- Fills the slot where a servo's lead leaves the bottom cover, and keeps a pull on the lead off the solder joints.
- Datum: centre of the cover's lowest plane, x toward the lead's end.
- Slot: 3.6 wide, from x = 6.4 (corners R1.1) to the open end at x = 10, from z = 1.1 up to the seam at 5.3.
- Inside the cover the floor is at z = 1.6, and the end wall is a 3.1 radius about x = 6.
- Board above: underside at z = 4.1, end at x = 9.
- Lead: three Ø1.1 cores, 1.15 apart, soldered at x = 7.1. They bend at 3.3 radius to leave along +x under the cover, centred at z = 0.55.
- The lead arrives with its plug fitted and is already soldered on.
- -10 to 60 °C; 10,000 a year.

A plug on one end and solder on the other mean that nothing can be threaded over this lead. So the grommet has a slit, open at one side, and slides sideways onto the cores. The slit follows their 3.3 bend and is 1.0 wide against 1.1 cores, so it pinches them.

EPDM gives the stretch for this and stays flexible in the cold. It is pressed in a two-part mould, with a blade that forms the slit.

The neck fills the 3.6 slot. Behind it a head 4.8 wide sits inside the cover and overlaps the slot by 0.6 on each side. A pull on the lead ends there, as the cores are glued into the slit. The head also holds the two sides of the slit together, with 0.6 of rubber at its closed end.

The pinch alone is too weak to pass a hard pull on to the head. A squeeze of 0.1 over about 2 mm of rubber is 5%, or 0.2 MPa at a modulus of 4 MPa. On some 10 mm² a side, with friction of 0.5, that grips with about 2 N. Even with the bend's help, about half of a 10 N tug would reach the solder joints. So the cores are glued in: once the grommet is in place, a drop of thin cyanoacrylate that suits EPDM is run into the slit's lower mouth, where all three cores come out, and sets before the cover goes on. It creeps in along the gaps between the cores; from the slit's open side it would reach only the nearest one. The lead is pushed gently toward the board meanwhile, so that the cores keep a little slack and the rubber can take the load before they draw tight.

The round cores touch the slit in six strips, about 0.45 wide and 3.4 long. That is some 9 mm² of bond, which 10 N loads with 1.1 MPa. The head's two shoulders carry the same 10 N in shear over some 7 mm², at about 1.4 MPa. EPDM tears at 7 MPa or more, and on clean rubber the glue outlasts it, so the slit is wiped free of mould release first. The lead must have PVC insulation, as the glue doesn't hold on silicone.

The top is stepped to clear the board and rises beyond it to close the slot up to the seam. A 0.3 chamfer leads the neck into the slot.

The part in CadQuery (millimetres):

```python
"""Lead grommet. It goes sideways onto the three cores and fills the cover's slot. The cores are glued into its slit, so a pull on the lead ends at its head. Origin: the middle of the cover's lowest plane."""

import cadquery as cq

LENGTH = 20
WIDTH = 8
BOTTOM_H = 5.3
STEP_H = 1.1
ROOF = 0.5
SPIGOT_H = 0.4
LEAD_IN = 0.3
SUMP_R = 3.1                                  # the cover's room under the board's ledge
EXIT_X, EXIT_W, EXIT_R = 6.4, 3.6, 1.1        # the lead's slot, open to the end and the seam
ROOM_X = LENGTH / 2 - WIDTH / 2               # centres of the room's round ends
BOARD_T = 0.8
BOARD_X1 = 9
BOARD_PLAY = 0.1
LEAD_PAD_X = 7.1
GROMMET_HEAD_W, GROMMET_SLIT = 4.8, 1         # the head lies behind the slot's cheeks; the slit pinches the cores
CORE_D = 1.1
LEAD_BEND_R = 3 * CORE_D
MIDDLE_Z = BOTTOM_H
BOARD_Z = MIDDLE_Z - SPIGOT_H - BOARD_T
FLOOR_Z = STEP_H + ROOF
LEAD_BEND_X, LEAD_BEND_Z = LEAD_PAD_X + LEAD_BEND_R, CORE_D / 2 + LEAD_BEND_R


def level(z, x=0):
    return cq.Workplane("XY", origin=(x, 0, z))


def exit_outline(end_x):
    """The lead's slot, from its round-cornered start to end_x."""
    return (
        cq.Sketch()
        .push([((EXIT_X + end_x) / 2, 0)])
        .rect(end_x - EXIT_X, EXIT_W)
        .reset()
        .vertices("<X")
        .fillet(EXIT_R)
        .reset()
    )


def grommet_slit(y):
    """The lead's bend, from y out through the grommet's side."""
    return (
        cq.Workplane("XZ", origin=(LEAD_BEND_X, y, LEAD_BEND_Z))
        .circle(LEAD_BEND_R + GROMMET_SLIT / 2)
        .circle(LEAD_BEND_R - GROMMET_SLIT / 2)
        .extrude(-WIDTH)
    )


neck, slit = exit_outline(LENGTH / 2), grommet_slit(-EXIT_W / 2)
board = level(BOARD_Z, BOARD_X1 + BOARD_PLAY - WIDTH).box(WIDTH, WIDTH, BOTTOM_H, centered=(False, True, False))
head = (
    level(FLOOR_Z, ROOM_X)
    .circle(SUMP_R)
    .extrude(BOARD_Z - FLOOR_Z)
    .intersect(level(FLOOR_Z, ROOM_X).box(WIDTH, GROMMET_HEAD_W, BOARD_Z - FLOOR_Z, centered=(False, True, False)))
)

result = (
    level(STEP_H)
    .placeSketch(neck)
    .extrude(BOTTOM_H - STEP_H)
    .faces("<Z")
    .edges("not >X")
    .chamfer(LEAD_IN)
    .cut(board)
    .union(head)
    .cut(slit)
)
```
